Mains wiring sits in a control box on a machine's deck. Fitters reach it from below through a hand hole, which this part closes.

- Datum: the hole's centre, on the deck's underside. The hole is 80 mm wide and 90 mm from front to back, with 4 mm corners.
- The deck is 5 mm steel with M5 threads at 49 mm to either side and 32 mm to front and rear.
- A frame rail stands 53 mm in front of the centre, and another 60 mm to its right.
- It must come off only with a tool and keep fingers out.
- It carries nothing but its own weight. Dry air.
- Quantity: 60 a year.

Nothing loads this cover, so plain 2 mm DC01 is enough, and it stays flat without folds.

The two rails decide its outline. At 114 x 102 mm it reaches 57 mm to the side and 51 mm to the front, which leaves 3 and 2 mm to the rails. It overlaps the hole by 17 mm at the sides and 6 mm at front and rear. The wide side margins are where the screws sit, 9 mm outside the hole's edge.

Four 5.5 mm holes fit the M5 threads with a little play. The corners are rounded to 5 mm. The blank is laser-cut in one pass and zinc-plated.

CAD program (build123d, mm):

```python
"""Box cover."""

from build123d import *

HAND_COVER = (114, 102)
HAND_COVER_T = 2
HAND_COVER_HOLES = (49, 32)
CLEAR = {3: 3.4, 4: 4.5, 5: 5.5, 6: 6.6, 8: 9}  # ISO 273
X, Y, Z = Vector(1, 0, 0), Vector(0, 1, 0), Vector(0, 0, 1)
BOTH = (-1, 1)
CUT = Mode.SUBTRACT
STANDING = (Align.CENTER, Align.CENTER, Align.MIN)


def at(point, z=Z, x=None):
    """A place: its origin, and the ways of its z and x."""
    return Location(Plane(point, (Y if abs(z.X) > 0.9 else X) if x is None else x, z))


def corners(a, b):
    return [(i * a, j * b) for i in BOTH for j in BOTH]


def bosses(d, length, way, points, mode=Mode.ADD):
    with Locations(*[at(p, way) for p in points]):
        Cylinder(d / 2, length, align=STANDING, mode=mode)


def holes(d, depth, way, points):
    bosses(d, depth, way, points, CUT)


def plate(xs, ys, z, t, radius=0):
    with BuildSketch(Plane.XY.offset(z)) as outline:
        with Locations((sum(xs) / 2, sum(ys) / 2)):
            Rectangle(xs[1] - xs[0], ys[1] - ys[0])
        if radius:
            fillet(outline.vertices(), radius)
    extrude(outline.sketch, t)


def centred(size, middle=0):
    return middle - size / 2, middle + size / 2


with BuildPart() as part:
    plate(centred(HAND_COVER[0]), centred(HAND_COVER[1]), -HAND_COVER_T, HAND_COVER_T, 5)
    holes(CLEAR[5], HAND_COVER_T, -Z, [(x, y, 0) for x, y in corners(*HAND_COVER_HOLES)])

result = part.part
```
